- Job: press the inner ends of a quadcopter's four arms down on its floor, and carry the small circuit boards.
- Measured from the craft's centre: the arms run out at 45°, 12 mm wide at the root, and their top faces are level.
- Five M3 screws come up from below, four on a 30.5 mm square and one at the centre. They're turned from below only; no tool can reach the top once the boards are on.
- Boards mount on a 20 mm square with M2 screws. These mustn't pin the arms, which slide out underneath when changed.
- 5 mm posts at (±12.5, ±25) must stay clear.
- A crash lifts an arm with 100 N at 112.5 mm from the centre. The arm's inner end pivots on the floor about 2 mm from the centre.
- 2,000 a year; outdoor use with hard knocks.

Nobody can hold a nut on top, so the threads have to be captive. Five 4.6 mm reamed holes take knurled press nuts with 4.65 mm shanks. Their flanges sit on top, so the screws pull them tighter.

The plate is an X of 2 mm carbon fibre sheet, 48 x 44 mm, with a lobe reaching about 30 mm out over each arm. Between the lobes it draws in, which also clears the posts.

The M2 holes are 2.2 mm, countersunk to 4.4 mm in the underside. The 3.8 mm heads then lie 0.3 mm below the face and the arms slide past. I cut the plate underside up, so that holes, sinks and outline come from one set-up.

The lobes are the doubtful spot. If a lifted arm bore only on the outer edge, 100 x 110.6/28.1 = 393 N would act 8.4 mm from the screw and give about 620 MPa beside the nut hole. The sheet is rated at 600 MPa, but only along its fibres, which run at 0 and 90°; at 45° to them it bears well under half. The plate must therefore be cut turned by 45° on the sheet, so that fibres run along every lobe. Even then the sum leaves no margin, so this needs a crash test.

The model, in CadQuery:

```python
"""Clamp plate. Carries the five press nuts. Underside up, as it is cut: the countersunk face goes on the arm roots."""

import cadquery as cq

PLATE_T = 2
M2_CLEAR = 2.2
NUT_HOLE_D = 4.6  # reamed
LARGE_STACK = 30.5
SMALL_STACK = 20
M2_SINK_D, SINK_ANGLE = 4.4, 90
WAIST = (15.6, 0, 21)
LOBE = [(22.4, 13.7, 3), (24.1, 15, 2.5), (24.1, 18.2, 2.5)]
CLAMP_LOBE_END = (19.4, 23.1, 4)
CLAMP_WAIST = (0, 12.5, 22)
ARM_SIDES = ((1, -1), (1, 1), (-1, 1), (-1, -1))  # signs of x and y for the four lobes
CLAMP_SPOTS = [(x * LARGE_STACK / 2, y * LARGE_STACK / 2) for x, y in ARM_SIDES] + [(0, 0)]


def across_y(corners):
    """The same corners on the other side of the y axis, in the opposite order."""
    return [(-x, y, r) for x, y, r in reversed(corners) if x]


def across_x(corners):
    """The same corners on the other side of the x axis, in the opposite order."""
    return [(x, -y, r) for x, y, r in reversed(corners) if y]


def symmetric(half):
    """A right half and its mirror image."""
    return half + across_y(half)


def rounded(corners):
    """A face inside straight edges, each corner with its own radius."""
    points = [(x, y) for x, y, _ in corners]
    sketch = cq.Sketch().polygon(points + points[:1])
    for x, y, radius in corners:
        if radius:
            sketch.reset().vertices(cq.selectors.NearestToPointSelector((x, y, 0))).fillet(radius)
    return sketch.reset()


rear = LOBE + [CLAMP_LOBE_END, CLAMP_WAIST]
outline = rounded(symmetric(across_x(rear) + [WAIST] + rear))
plate = (
    cq.Workplane("XY")
    .placeSketch(outline)
    .extrude(PLATE_T)
    .faces(">Z")
    .workplane(origin=(0, 0, PLATE_T))
    .pushPoints(CLAMP_SPOTS)
    .hole(NUT_HOLE_D)
    .faces(">Z")
    .workplane(origin=(0, 0, PLATE_T))
    .rarray(SMALL_STACK, SMALL_STACK, 2, 2)
    .cskHole(M2_CLEAR, M2_SINK_D, SINK_ANGLE)
)

result = plate
```
